We need the bottom closure of a small table-top toy, 50,000 a year. It shuts the battery opening and carries the toy on its foot. Heights are from the table.

- The shell's underside is flat at 4 mm, out to 36 mm from the centre. Its round opening is 62 mm across; the corners of the cell's bay reach 35.4 mm from the centre and must be covered too.
- Four lugs stand on a 24.5 mm radius, 90° apart, with seats at 5 mm and pilot holes for 2.2 mm screws (heads 4.2 × 1.8 mm).
- A rubber disc, 60 × 1.5 mm, goes underneath and rests on the table. It must hide the screws.
- The cell's lowest line is at 5.5 mm. A 3 mm foam disc below it should be squeezed by about a third.

A child may lean on the toy with 100 N. Assemblers should not have to find the right way round.

This is a flat round cover whose heights are all set by its neighbours, so I mould it in ABS, parted at the top of its rim.

The floor is 2 mm thick and its top lies at 3.5 mm, which leaves 2 mm under the cell for the 3 mm foam. The plate is 71.4 mm across, so it reaches 0.3 mm past the bay's corners at 35.4 mm and covers them even when the lip's 0.15 mm of play is taken up. At 71 mm it would have only 0.1 mm to spare there, and an off-centre plate would bare a corner by less than 0.1 mm. Pushed fully to one side, the rim reaches 35.85 mm, which still stays within the shell's flat. A raised land meets the shell at 4 mm and takes a child's weight round the rim. The edge outside it stops at 3.5 mm and leaves an even shadow gap. A ring-shaped lip enters the 62 mm opening with 0.15 mm of play a side and centres the plate.

Four bosses rise to the lugs at 5 mm. The screw heads sink into 4.6 mm recesses and end 0.2 mm above the face that the rubber sticks to. That face is recessed by 0.5 mm, so the rubber stands 1 mm proud. The plate repeats every 90° and fits in all four positions.

The part in build123d (millimetres):

```python
"""Base plate. It fits alike in all four positions of its screws."""

import math
from build123d import *

PLATE = 2  # the floor's thickness
DRAFT = 0.7
SMALL = dict(d=2.2, head=4.2, high=1.8, pilot=1.75, clear=2.5, boss=4.6)
TUB_Z = 4
LIP_PLAY = 0.15
BASE_R, BASE_Z, BASE_TOP = 35.7, 1, 3.5  # the rim covers the bay's corners even off-centre by the lip's play
HATCH_R = 31
BASE_SCREW_R = 24.5
BASE_SEAT_Z = 5
PAD_R, PAD_T = 30, 1.5
CUT = Mode.SUBTRACT


def polar(radius, angle, about=(0, 0)):
    return about[0] + radius * math.cos(math.radians(angle)), about[1] + radius * math.sin(math.radians(angle))


def lean(height, angle=DRAFT):
    return abs(height) * math.tan(math.radians(angle))


BASE_SCREWS = [polar(BASE_SCREW_R, 45 + 90 * k) for k in range(4)]


def posts(places, root, tip, d, mode=Mode.ADD, draft=DRAFT):
    """Round posts or cored holes from height root to height tip, d across at the tip."""
    radii = (d / 2 + lean(tip - root, draft), d / 2)
    with Locations(*[(x, y, (root + tip) / 2) for x, y in places]):
        Cone(*(radii if tip > root else radii[::-1]), abs(tip - root), mode=mode)


def holes(places, start, end, d):
    """Holes on straight core pins."""
    with Locations(*[(x, y, (start + end) / 2) for x, y in places]):
        Cylinder(d / 2, abs(end - start), mode=CUT)


def turned(outline, axis=Axis.Z, plane=Plane.XZ, mode=Mode.ADD):
    """Revolves an outline of corners (radius, height); a third number rounds that corner."""
    with BuildSketch(plane) as section:
        Polygon(*[corner[:2] for corner in outline], align=None)
        for r, z, round_off in (corner for corner in outline if len(corner) == 3):
            fillet(section.vertices().sort_by_distance((r, z, 0))[0], round_off)
    revolve(section.sketch, axis, mode=mode)


floor = PAD_T + PLATE
with BuildPart() as plate:
    turned([(0, PAD_T), (PAD_R + 0.2, PAD_T), (PAD_R + 0.3, BASE_Z), (PAD_R + 2, BASE_Z, 5), (BASE_R, BASE_TOP - 0.7), (BASE_R, BASE_TOP), (BASE_R - 1.2, BASE_TOP),
            (BASE_R - 1.3, TUB_Z), (HATCH_R - LIP_PLAY, TUB_Z), (HATCH_R - 0.3, BASE_SEAT_Z - 0.1), (HATCH_R - 1.7, BASE_SEAT_Z - 0.1),
            (HATCH_R - 1.8, floor), (0, floor)])
    posts(BASE_SCREWS, floor, BASE_SEAT_Z, SMALL["head"] + 3)
    holes(BASE_SCREWS, BASE_Z, floor, SMALL["head"] + 0.4)
    holes(BASE_SCREWS, floor, BASE_SEAT_Z, SMALL["clear"])

result = plate.part
```
